- One of two rods that space a screw drive's plate from its cylinder support and guide the crosshead between them, inside a robotic fish. Ten a year.
- Datum: the plate's rear face. The support's face is 101 behind it.
- The rods lie 34 to each side of the lead screw.
- Plate: 10 thick with a 4.5 hole for an M4 x 20 screw.
- Support: an M4 threaded rod stands 9 out of its face.
- Crosshead: acetal, 10 thick, with an 8.1 hole. It slides 80 mm at 5 mm/s.
- Thrust: 180 N peak, shared by both rods. The screw's turning moment is about 0.23 N m.
- The hull is dry, but damp air and a few drops are to be expected.

The rod is spacer, tie and slideway in one, so its length and surface matter more than its strength. It is turned from 316 to 101 and ground to 7.95, which runs in the crosshead with 0.15 of play.

An M4 thread goes 12 deep into each end, for 10 mm of screw at the plate and 9 of threaded rod at the support. The diameter leaves 2 mm of wall round the threads. Half the peak thrust, 90 N on 37 mm², is 2.4 MPa. The turning moment loads each rod sideways with 0.23/0.068, or about 3 N, which doesn't bend it noticeably.

Square-faced ends set the plate parallel to the support, and 0.4 chamfers let the crosshead slide on. Both ends are alike, so the rod fits either way round.

CAD program (build123d, mm):

```python
"""Guide rod."""

from build123d import *

SADDLES = ((276, 288), (382, 392))
GUIDE_D = 8
DRIVE_PLATE_X, DRIVE_PLATE_T = 165, 10
PITCH = {3: 0.5, 4: 0.7, 5: 0.8, 6: 1}


def level(z, way=1, x=0, y=0):
    return Plane((x, y, z), x_dir=(1, 0, 0), z_dir=(0, 0, way))


def outline(points, plane=Plane.XY, radius=0, holes=()):
    """A polygon with rounded corners, less round holes (x, y, diameter)."""
    turning = sum(a[0] * b[1] - b[0] * a[1] for a, b in zip(points, [*points[1:], points[0]]))
    with BuildSketch(plane, mode=Mode.PRIVATE) as sketch:
        Polygon(*(points if turning > 0 else points[::-1]), align=None)
        if radius:
            fillet(sketch.vertices(), radius)
        for x, y, d in holes:
            with Locations((x, y)):
                Circle(d / 2, mode=Mode.SUBTRACT)
    return sketch.sketch


def turned(profile):
    """The section of a turned piece, from (diameter, z)."""
    return outline([(d / 2, z) for d, z in profile], Plane.XZ)


def post(plane, d, height, places=((0, 0),), mode=Mode.ADD):
    """Round bosses that stand on a plane."""
    with Locations(plane), Locations(*places):
        Cylinder(d / 2, height, align=(Align.CENTER, Align.CENTER, Align.MIN), mode=mode)


def holes(plane, d, depth, places=((0, 0),)):
    """Flat holes that go down from a plane."""
    post(plane.offset(-depth), d, depth, places, Mode.SUBTRACT)


def tapped(plane, d, depth, places=((0, 0),)):
    """Blind threads, drilled three pitches deeper."""
    holes(plane, d, depth, places)
    holes(plane, d - PITCH[d], depth + 3 * PITCH[d], places)


GUIDE_L = SADDLES[0][0] - DRIVE_PLATE_X - DRIVE_PLATE_T

with BuildPart() as rod:
    d = GUIDE_D - 0.05
    revolve(turned([(0, 0), (d - 0.8, 0), (d, 0.4), (d, GUIDE_L - 0.4), (d - 0.8, GUIDE_L), (0, GUIDE_L)]), Axis.Z)
    tapped(level(GUIDE_L), 4, 12)
    tapped(level(0, -1), 4, 12)

result = rod.part
```
